- Front half of a hand-held electronic pipette's handle. Datum: centre of the handle's lower face, z up, y to the back.
- Rear half: seam at y 0 from z 8 to 106, then leaning back. Six 2.2 mm tapping screws come from behind: two at x ±9.4, z 42 through the drive chassis's ears, four through the circuit board.
- Keypad face leans back 27°, with five keys, a 0.5 mm faceplate and a 27 × 16.4 mm display window. The board lies parallel, 10.2 mm under it.
- Crown: 5 mm wide charging socket, stand contacts at x ±8.
- Chassis: two flanges, 21 mm across and 1.3 mm apart at z 12, push up with 50 N.
- Light barrier: screws at x ±8, z 83.
- Ejector key at y −19.8: cap 21.6 × 11.2 mm, sinking 6 mm from z 98 and landing with 45 N.
- Ejector rod: flat steel, 2 mm along y and 1.52 mm along x, laid in from behind. It moves with the key and runs from it down to y −10 at z 7; its shoulder at z 77.9 stops the key's rise against the shell.
- Grip at most 35 mm wide; wiped with 70% ethanol.
- 20,000 a year.

The shell has to hold everything that is laid in from behind, so I make it an open trough, injection moulded in PC-ABS and pulled to the front. Walls are 2 mm and the grip is 31.6 mm at its widest.

The screw bosses run along y, although the board leans 27°. That way they leave the mould with the main pull; only the ends of the board's four are cut to its angle. The key holes flare inward so that the core can leave them.

The chassis's 50 N arrives at a 1.3 mm rib that fits between the chassis's two flanges. They overlap it by about 28 mm², so it sees 50 / 28 = 1.8 MPa.

The ejector key's cap sits in a pocket whose floor is at z 92. It lands there after 6 mm, and the 45 N goes into the shell. A narrower well below guides the key. Slides form the well and the sloping crown, which the main pull cannot reach.

The part in build123d (millimetres):

```python
"""Front shell."""

from functools import cache
from math import cos, pi, radians, sin, tan
from build123d import *

DRAFT = 1
UP = (Align.CENTER, Align.CENTER, Align.MIN)
EJECT = 6
ROWS = [(0, 13.2, -13.2, 0, 13.2, 2, 2), (12, 13.3, -14.4, -0.3, 13.3, 2, 2), (24, 13.7, -16.5, -0.5, 14, 2.1, 2),
        (36, 14.4, -18.8, -0.5, 15.2, 2.2, 2), (48, 15, -21, -0.5, 16.5, 2.3, 2), (60, 15.5, -23, -0.5, 17.4, 2.4, 2),
        (72, 15.8, -24.5, -0.5, 17, 2.5, 2), (84, 15.6, -25.9, -0.5, 14, 2.6, 2), (96, 15.1, -26.5, -0.5, 12, 2.7, 2),
        (108, 16.7, -24, 1, 15.3, 2.5, 2.9), (120, 19.1, -17, 6.7, 22, 2.7, 3.3), (132, 20.4, -11, 12.3, 28, 3.4, 2.9),
        (144, 20.7, -5, 17, 34.1, 4, 2.8), (156, 20.3, 1, 21.5, 40.2, 4, 2.8), (168, 19.6, 7, 26, 46.3, 4, 2.8),
        (180, 18.5, 13, 30.5, 52.4, 4, 2.8)]
WALL, RIB = 2, 1.3
LEAN, TOP_SLOPE, TOP_R, TOP_EDGE, FACE_EDGE = 27, 17, 110, 2.6, 1.5
FACE = Plane(Location((0, 13.3, 167), (90 - LEAN, 0, 0)))  # the keypad's plane, from the middle of its top edge
TOP = Plane(Location(FACE.origin, (90 - TOP_SLOPE, 0, 0)))  # square to the crown of the head
RING_H = 8
SEAM = [(0, RING_H, 3), (0, 106, 20), (11.5, 128, 120)]  # y, z and radius of each bend
SEAM_GAP, LAP, LAP_TOP = 0.3, 1.4, 156
SADDLE_Z = 12
PLATE_T = 0.5
PLATE_TOP, PLATE_BOTTOM = -2, -52.6
PLATE_SIDE = [(16.2, -3.2), (17.2, -24), (13.6, -51.6)]
WINDOW_Y, WINDOW_R, WINDOW, PANE = -17, 1.5, (27, 16.4), (30, 19.6)
KEYPAD_Y, ARROW_OFFSET, SIDE_OFFSET, OVAL_Y = -38.8, 5, 9.5, -58.3
OVAL = (9.3, 3.7)
KEYS = {"up": ("arrow", 0, KEYPAD_Y + ARROW_OFFSET, 0), "down": ("arrow", 0, KEYPAD_Y - ARROW_OFFSET, 180),
        "menu": ("side", -SIDE_OFFSET, KEYPAD_Y, 90), "enter": ("side", SIDE_OFFSET, KEYPAD_Y, -90), "pipette": ("oval", 0, OVAL_Y, 0)}
KEY_PLAY = 0.2
BOARD_DEPTH = 10.2
BOARD_T = 1
BOARD_HOLES = [(s * x, y) for x, y in ((14.4, -28.6), (11.5, -49.5)) for s in (-1, 1)]
JACK = (5, 8, 5)
CONTACT_X = 8
CONTACT_W = 4.3
CONTACT_H = 6
CONTACT_T = 0.46
CONTACT_SUNK = 0.5
PORT_PLAY = 0.1
SENSOR_Y = -7.5
SENSOR_Z = 83
SENSOR_HOLE = 8
MOTOR_SCREW_L = 6.5
PILOT = 1.85
BOSS_D = 4.4
ROD_Y, ROD_FOOT_Y, ROD_W, ROD_T = -19.8, -10, 2, 1.52
CAP_PLAN, STEM_PLAN = (10.8, -7.3, -1, 3.9, 2.6, 2.9), (8.8, -4.3, -0.2, 3.3, 2.5, 2.8)
CAP_Z = 98
CAP_EDGE = 1.2
POCKET_Z, POCKET_H, POCKET_RIM = CAP_Z - EJECT, 22, 1.2
WELL_Z = 79.5
WELL_WALL = 1.5
COLLAR_D = 17.6
EAR_X = 9.4
EAR_Z = 34
EAR_T = 2
BOARD_POSTS = [FACE.from_local_coords((x, y - BOARD_T / 2 * tan(radians(LEAN)), -BOARD_DEPTH)) for x, y in BOARD_HOLES]
EAR_POSTS = [Vector(s * EAR_X, -EAR_T / 2, RING_H + EAR_Z) for s in (-1, 1)]
SENSOR_POSTS = [Vector(s * SENSOR_HOLE, SENSOR_Y, SENSOR_Z) for s in (-1, 1)]


def facing_front(point):
    return Plane(point, (1, 0, 0), (0, -1, 0))


def facing_back(point):
    return Plane(point, (-1, 0, 0), (0, 1, 0))


def oval(z, half, front, mid, back, full_front, full_back, inset=0):
    """A level section; a fullness of 2 is an ellipse, 4 nearly square."""
    points = []
    for k in range(20):
        s, c = sin(k * pi / 10), cos(k * pi / 10)
        depth, n = (back - mid, full_back) if c > 0 else (mid - front, full_front)
        r = (abs(s) ** n + abs(c) ** n) ** (-1 / n)
        points.append(((half - inset) * r * s, mid + (depth - inset) * r * c, z))
    return Face(Wire(Edge.make_spline(points, periodic=True, parameters=list(range(21)))))


def post(plane, d, length, draft=0.5):
    """A boss or core pin that widens away from the plane."""
    return Solid.make_cone(d / 2, d / 2 + length * tan(radians(draft)), length, plane)


def pad(plane, width, height, length, radius=0.4, draft=DRAFT):
    """A rib or pocket that widens away from the plane."""
    with BuildPart() as body:
        with BuildSketch(plane):
            RectangleRounded(width, height, radius)
        extrude(amount=length, taper=-draft)
    return body.part


@cache
def form(inset=0):
    """The handle's outside, or what lies that far under it."""
    with BuildPart() as body:
        loft([oval(*row, inset) for row in ROWS])
        with BuildSketch(TOP):
            with Locations((0, -TOP_R)):
                Circle(TOP_R - inset)
        extrude(amount=100, both=True, mode=Mode.INTERSECT)
        fillet(body.faces().filter_by(GeomType.CYLINDER)[0].edges(), TOP_EDGE - inset)
        split(bisect_by=FACE.offset(-inset), keep=Keep.BOTTOM)
        if inset < FACE_EDGE:
            fillet(body.faces().filter_by(FACE)[0].edges(), FACE_EDGE - inset)
    return body.part


def behind_seam(grow=0):
    """The rear shell's side of the seam, with the bottom ring."""
    with BuildPart() as side:
        with BuildSketch(Plane.YZ) as profile:
            Polygon((80, -30), (80, 193), (36, 193), *[(y, z) for y, z, _ in SEAM[::-1]], (-60, RING_H), (-60, -30), align=None)
            for y, z, radius in SEAM:
                fillet(profile.vertices().sort_by_distance((y, z, 0))[0], radius)
            if grow:
                offset(amount=grow)
        extrude(amount=50, both=True)
    return side.part


def lap(inset):
    """The lip of the rear shell, or its rebate in the front one."""
    with BuildPart() as lip:
        add(behind_seam(LAP))
        split(bisect_by=Plane.XY.offset(LAP_TOP), keep=Keep.BOTTOM)
        add(behind_seam(SEAM_GAP))
        add(form(inset), mode=Mode.INTERSECT)
    return lip.part


def ports():
    """Notches in the front shell's crown, open to the seam, which the socket and the stand contacts fill"""
    with BuildPart() as notches:
        for x, width, height in ((0, JACK[0], JACK[2]), *[(s * CONTACT_X, CONTACT_W, CONTACT_T + 0.2) for s in (-1, 1)]):
            with Locations(FACE * Pos(x, 0.5, height + PORT_PLAY - BOARD_DEPTH)):
                Box(width + 2 * PORT_PLAY, 4.4, height + 3, align=(Align.CENTER, Align.CENTER, Align.MAX))
    return notches.part


def ejector_pocket():
    """The room for the ejector key's cap; its floor is the lower stop."""
    with BuildPart() as pocket:
        loft([oval(POCKET_Z, *CAP_PLAN, -0.3), oval(POCKET_Z + POCKET_H, *CAP_PLAN, -0.6)])
        fillet(pocket.faces().sort_by(Axis.Z)[0].edges(), CAP_EDGE + 0.2)
    return Pos(0, ROD_Y) * pocket.part


def ejector_well():
    """The guide of the ejector key's stem"""
    with BuildPart() as well:
        loft([oval(WELL_Z, *STEM_PLAN), oval(POCKET_Z + 1, *STEM_PLAN, -0.25)])
    return Pos(0, ROD_Y) * well.part


def key_outline(kind, grow=0):
    with BuildSketch() as outline:
        if kind == "oval":
            Ellipse(OVAL[0] + grow, OVAL[1] + grow)
        else:
            with BuildLine():
                if kind == "arrow":
                    Line((-3.7, -3.3), (3.7, -3.3))  # leaves the faceplate a web of 3 between the arrows
                    RadiusArc((3.7, -3.3), (0, 5), -9.5)
                    RadiusArc((0, 5), (-3.7, -3.3), -9.5)
                else:
                    Line((-7.2, -2.4), (7.2, -2.4))
                    ThreePointArc((7.2, -2.4), (0, 2.6), (-7.2, -2.4))
            make_face()
            fillet(outline.vertices(), 1.3)
            if grow:
                offset(amount=grow)
    return outline.sketch


def plate_outline(grow=0):
    (top_x, top_y), (mid_x, mid_y), (low_x, low_y) = [(x + grow, y + s * grow) for (x, y), s in zip(PLATE_SIDE, (1, 0, -1))]
    with BuildSketch() as outline:
        with BuildLine():
            for s in (-1, 1):
                ThreePointArc((s * top_x, top_y), (s * mid_x, mid_y), (s * low_x, low_y))
            ThreePointArc((-top_x, top_y), (0, PLATE_TOP + grow), (top_x, top_y))
            ThreePointArc((-low_x, low_y), (0, PLATE_BOTTOM - grow), (low_x, low_y))
        make_face()
        fillet(outline.vertices().group_by(Axis.Y)[0], 7 + grow)
        fillet(outline.vertices().group_by(Axis.Y)[-1], 2 + grow)
    return outline.sketch


ear_bosses = [post(facing_front(p), BOSS_D, 20, DRAFT) for p in EAR_POSTS]  # stand past the seam's rebate, and clamp the chassis
with BuildPart() as inside:
    add([post(facing_front(p + (0, 2, 0)), BOSS_D, 16, DRAFT) for p in BOARD_POSTS])
    add([pad(facing_front(p + (p.X / 4, -1, 0)), 6, RIB, 12) for p in BOARD_POSTS])
    split(bisect_by=FACE.offset(-BOARD_DEPTH))
    add(ear_bosses)
    add([pad(facing_front(p + (p.X / 3, -1, 0)), 6, RIB, 18, draft=0.5) for p in EAR_POSTS])
    add(pad(facing_front((0, -2, SADDLE_Z)), 30, RIB, 14))
    add([post(facing_front(p), BOSS_D + 0.4, 8, DRAFT) for p in SENSOR_POSTS])
    for plan, floor, top in ((CAP_PLAN, POCKET_Z, POCKET_Z + POCKET_H), (STEM_PLAN, WELL_Z, CAP_Z)):
        middle = (0, ROD_Y + plan[3] + 0.3 + WELL_WALL, (floor - WELL_WALL + top) / 2)
        add(pad(facing_front(middle), 2 * (plan[0] + 0.3 + WELL_WALL), top - floor + WELL_WALL, 14, 1.5, 0.5))
with BuildPart() as shell:
    add(form())
    add(ejector_pocket(), mode=Mode.SUBTRACT)
    fillet(shell.edges(Select.NEW), POCKET_RIM)
    add(form(WALL) - inside.part, mode=Mode.SUBTRACT)
    add(behind_seam(SEAM_GAP), mode=Mode.SUBTRACT)
    add(lap(WALL / 2 - 0.05) - ear_bosses, mode=Mode.SUBTRACT)
    add(ejector_well(), mode=Mode.SUBTRACT)
    # recess for the faceplate, step for the window, opening for the display
    with BuildSketch(FACE.offset(-PLATE_T)):
        with Locations((0, PLATE_T / 2 * tan(radians(LEAN)))):
            add(plate_outline(0.25))
    extrude(amount=1, dir=(0, -1, 0), mode=Mode.SUBTRACT)
    for (width, height), depth in ((PANE, 2 * PLATE_T), (WINDOW, WALL + 0.5)):
        with BuildSketch(FACE.offset(-depth)):
            with Locations((0, WINDOW_Y + (depth - 1.5 * PLATE_T) * tan(radians(LEAN)))):
                RectangleRounded(width + 0.4, height + 0.6, WINDOW_R)
        extrude(amount=4, dir=(0, -1, 0), mode=Mode.SUBTRACT)
    # key holes flare inward, so that the core leaves them
    for kind, x, y, turn in KEYS.values():
        loft([FACE * Location((x, y + shift, z), turn) * key_outline(kind, KEY_PLAY + flare)
              for z, shift, flare in ((0.1, 0, 0), (-WALL - 0.1, 0.55, 0.6))], mode=Mode.SUBTRACT)
    # saddle for the chassis, slots for the ejector rod, pilot holes, seats for socket and stand contacts
    Cylinder(COLLAR_D / 2 + 0.05, 2 * SADDLE_Z, align=UP, mode=Mode.SUBTRACT)
    add(pad(facing_back((0, ROD_FOOT_Y - ROD_W / 2 - 0.25, SADDLE_Z)), ROD_T + 0.4, 4, 4), mode=Mode.SUBTRACT)
    add(pad(facing_back((0, ROD_Y - ROD_W / 2 - 0.2, WELL_Z + 11)), ROD_T + 0.3, 27, 8, 0.2, 0.5), mode=Mode.SUBTRACT)
    add([post(facing_front(p + (0, 2, 0)), PILOT, 11, -0.6) for p in BOARD_POSTS], mode=Mode.SUBTRACT)
    add([post(facing_front(p), PILOT, 12.5, -0.6) for p in EAR_POSTS], mode=Mode.SUBTRACT)
    add([post(facing_front(p), PILOT, MOTOR_SCREW_L, -0.6) for p in SENSOR_POSTS], mode=Mode.SUBTRACT)
    add(ports(), mode=Mode.SUBTRACT)
    with Locations(*[TOP * Pos(s * CONTACT_X, -CONTACT_SUNK - 0.05, CONTACT_H + 0.3 - BOARD_DEPTH) for s in (-1, 1)]):
        Box(CONTACT_W + 2 * PORT_PLAY, 1, CONTACT_H + 1, align=(Align.CENTER, Align.MIN, Align.MAX), mode=Mode.SUBTRACT)

result = shell.part
```
